Each drive wheel of a 53 kg indoor robot is carried by its gearmotor, and this part hangs that motor under the chassis. Take the axle as datum. The underside of the 4 mm steel chassis plate, which may be cut to suit, lies 35 mm above it. The gearhead is 60 mm square, with a pilot 38 mm in diameter and 3 mm high and four M5 threads on a 47 mm square. Its shaft is 17 mm thick at the face and projects 40 mm. The tyre's inner side is 14 mm outboard of the gearhead's face. Behind the motor only 14 mm is free, so it has to come in from below. At worst the wheel, centred 34 mm outboard of that face, brings 260 N upward, with 75 N sideways at the floor, 75 mm below the axle. 300 a year.

A flat plate is enough, because the gearhead stiffens everything below the root. At the chassis the loads add up to 260 x 0.032 + 75 x 0.110 = 16.6 N m. A root 110 mm wide in 4 mm steel has 293 mm³, which gives 57 MPa. The plate narrows to 66 mm at the bottom, just wider than the gearhead.

With 14 mm behind the motor, a 40 mm shaft cannot be threaded through a closed hole. A 19 mm slot therefore runs from the 38.2 mm pilot bore out through the bottom edge. The motor rises with its shaft in the slot, then moves outward until the pilot seats. Four 5.5 mm holes take the bolts, whose heads stay clear of the tyre.

Two 14 mm tabs, 70 mm apart, drop into slots in the chassis plate and set the position for welding. They are 3 mm high, so they end below the plate's top. Laser cutting makes the whole outline in one pass.

The part in CadQuery (millimetres):

```python
"""Motor carrier. Drawn with the axle along z, y up and the gearhead's face at z = 0; PLATE_Z and AXLE_Z are heights above the floor. Tabbed into the chassis plate and welded. The motor's shaft comes up through the slot, and the motor is pushed onto its pilot."""

import cadquery as cq

PLATE_Z = 110
WELD_TAB = (14, 3)
WHEEL_D = 150
GEARHEAD = (60, 58)
MOTOR_PILOT = 38
MOTOR_HOLES = 47
CARRIER_T, CARRIER_W, CARRIER_TABS, CARRIER_SLOT = 4, 110, 70, 19

AXLE_Z = WHEEL_D / 2

top, half = PLATE_Z - AXLE_Z, GEARHEAD[0] / 2 + 3

tabs = (
    cq.Workplane("XY", origin=(0, top, 0))
    .rarray(CARRIER_TABS, 1, 2, 1)
    .rect(*WELD_TAB, centered=(True, False))
    .extrude(CARRIER_T)
)
pilot = cq.Workplane("XY").circle(MOTOR_PILOT / 2 + 0.1).extrude(CARRIER_T)
slot = cq.Workplane("XY", origin=(0, -half, 0)).box(
    CARRIER_SLOT, half, CARRIER_T, centered=(True, False, False)
)
motor_bolts = (
    cq.Workplane("XY")
    .rarray(MOTOR_HOLES, MOTOR_HOLES, 2, 2)
    .circle(5.5 / 2)
    .extrude(CARRIER_T)
)

carrier = (
    cq.Workplane("XY")
    .polyline([(-half, -half), (half, -half), (CARRIER_W / 2, top), (-CARRIER_W / 2, top)])
    .close()
    .extrude(CARRIER_T)
    .edges("|Z")
    .edges("<Y")
    .fillet(6)
    .union(tabs)
    .cut(pilot)
    .cut(slot)
    .cut(motor_bolts)
)

result = carrier
```
